- A gearmotor rides on its output shaft between the two side plates of a trolley. This part fills the gap on either side of the gearbox, where a bolt keeps it from turning.
- Side plates: inner faces 188 mm apart, 12 mm thick, with an 11 mm hole.
- Gearbox: aluminium, 100 mm wide, midway between the plates. M10 thread 28 mm deep in each face, 87 mm from the shaft's axis.
- The bolt is an M10 x 75, class 8.8, put in from outside the plate and tightened to about 27 kN.
- Peak output torque 100 Nm, when the motor's brake bites; it reverses at every start and stop.
- Dust, damp and ammonia.
- Yearly need: 240.

The gap is (188 − 100) / 2 = 44 mm, and that is the length. The bolt then has 75 − 12 − 44 = 19 mm of thread in the aluminium, nearly twice its diameter.

The torque arrives as 100 Nm / 0.087 m = 1,150 N across the bolts. Friction under 27 kN of clamping holds several times that, so the part works as a column and the bolt isn't bent back and forth.

I turn it from S235 bar, 22 mm outside with an 11 mm bore, and zinc-plate it. Edges are chamfered 0.5 mm inside and out, which leaves end faces from 12 to 21 mm across. They press on the gearbox with 27,000 / 233 = 116 MPa. A slimmer sleeve would start to dig into the aluminium and lose the preload. Both ends are alike, so it can't go in the wrong way round.

The model, in OpenSCAD:

```openscad
// Travel torque sleeve.

$fn = 96;

plate_x = 94;
travel_drive_length = 100;

inner = 11;
outer = 22;
length = plate_x - travel_drive_length / 2;
lead = 0.5;

// A sleeve along Z from 0 to h, with a lead-in at both ends, inside and out.
module sleeve(d_outer, d_inner, h, lead) {
    ro = d_outer / 2;
    ri = d_inner / 2;
    rotate_extrude()
        polygon([
            [ri + lead, 0],
            [ro - lead, 0],
            [ro, lead],
            [ro, h - lead],
            [ro - lead, h],
            [ri + lead, h],
            [ri, h - lead],
            [ri, lead]
        ]);
}

sleeve(outer, inner, length, lead);
```
